- Passes the heat of a motor's power module into a cast aluminium floor.
- Module: insulated package, 22 x 44.4 mm, flat back, 6 W. No more than 5 K may be lost across the joint.
- Floor: a milled land, about 24 x 51 mm, centred under the module.
- Two M3 screws clamp the module. They stand on the long centre line, 19.65 mm either side of the centre.
- The module is soldered to its board beforehand, so its back may lie slightly out of level.
- Shut electronics room, up to 70 °C, for five years without service.
- One in each fan, 20,000 fans a year.

The back may be out of level, so the joint needs something that yields, and it must not dry out in five years. Filled silicone sheet does both, where paste would need an even, thin gap.

At 0.5 mm thick and 1 W/mK, the pad loses 6 x 0.0005 / (1 x 0.000977) = 3 K under the module. That leaves 2 K for the contact faces. A sheet of 1 mm would lose 6 K and fail.

The pad is 23 x 50 mm, so it shows 0.5 mm beyond the module's sides and 2.8 mm beyond its ends, and still lies within the land. Two 3.4 mm holes clear the screws and place it. Corners of 2 mm radius and at least 3.6 mm of material between hole and end let a steel-rule die cut it cleanly.

The model, in build123d:

```python
"""Thermal pad."""

from build123d import *

MODULE_X = 31.8
MODULE_Y = 8
MODULE_SPAN = 39.3
MODULE_AT = Pos(MODULE_X, MODULE_Y)
MODULE_LAND = (MODULE_AT, (23, 50), [(0, -MODULE_SPAN / 2), (0, MODULE_SPAN / 2)])  # place, size of its pad, screws
PAD_T = 0.5
land = MODULE_LAND

_, size, screws = land
with BuildPart() as pad:
    with BuildSketch():
        RectangleRounded(*size, 2)
        with Locations(screws):
            Circle(1.7, mode=Mode.SUBTRACT)
    extrude(amount=PAD_T)

result = pad.part
```
